Operators need somewhere to drop connectors that fail their test. The bin stands loose on a shelf under a machine and is pulled out forward to empty. Between a transformer cover on its left and the shelf's right edge there is 368 of width; the shelf is 790 deep. An air hose crosses 297 above the shelf, and a hand holding a connector must pass between it and the rim. Connectors are 136 long and weigh up to 0.5 kg; allow for twenty, so 10 kg. The place is dry and indoors, and bare hands will grip the rim. We make ten machines a year, with one bin in each.

Someone lifts this out full, so its own weight counts. In 1.5 mm 5052 aluminium it weighs about 2 kg; the same sheet in steel would be nearly 6. The alloy also folds well.

It is one laser-cut blank with four walls bent up, 352 wide, 480 deep and 200 high. That leaves 16 of the width free for sliding it in and out, and 97 between rim and hose for the hand. The inside holds about 33 litres, far more than twenty connectors need, so they can be dropped in without stacking.

The walls run on into the corners to within 0.3 of each other, ready for welding. The blank is too large to tumble, so its cut edges are brushed by hand to 0.3 before folding. Then it is painted.

The model, in CadQuery:

```python
"""Scrap bin."""

import cadquery as cq

THIN_SHEET = 1.5
SCRAP_BIN = (352, 480, 200)  # for the connectors that fail their test


def wall(plane, reach, length, depth, t, gap=0.2):
    """A wall bent up from the floor, with its outside at `reach` from the middle of the pan."""
    bend = 2 * t
    strip = (
        cq.Workplane(plane)
        .moveTo(reach - bend - t, 0)
        .lineTo(reach - bend, 0)
        .tangentArcPoint((reach, bend), relative=False)
        .lineTo(reach, depth)
        .lineTo(reach - t, depth)
        .lineTo(reach - t, bend)
        .tangentArcPoint((reach - bend, t), relative=False)
        .lineTo(reach - bend - t, t)
        .close()
        .extrude(length / 2 - bend - t, both=True)
    )
    # The wall runs on into each corner, where it is welded to its neighbour.
    ears = (
        cq.Workplane(plane)
        .moveTo(reach - t, bend + t)
        .rect(t, depth - bend - t, centered=False)
        .extrude(length / 2 - t - gap, both=True)
    )
    return strip.union(ears)


def pan(width, length, depth, t):
    """A folded pan with the outside of its floor on the XY plane and all four edges bent up."""
    bend = 2 * t
    body = cq.Workplane("XY").box(width - 2 * bend, length - 2 * bend, t, centered=(True, True, False))
    for side in (wall("XZ", width / 2, length, depth, t), wall("YZ", length / 2, width, depth, t)):
        body = body.union(side).union(side.rotate((0, 0, 0), (0, 0, 1), 180))
    return body


result = pan(*SCRAP_BIN, THIN_SHEET)
```
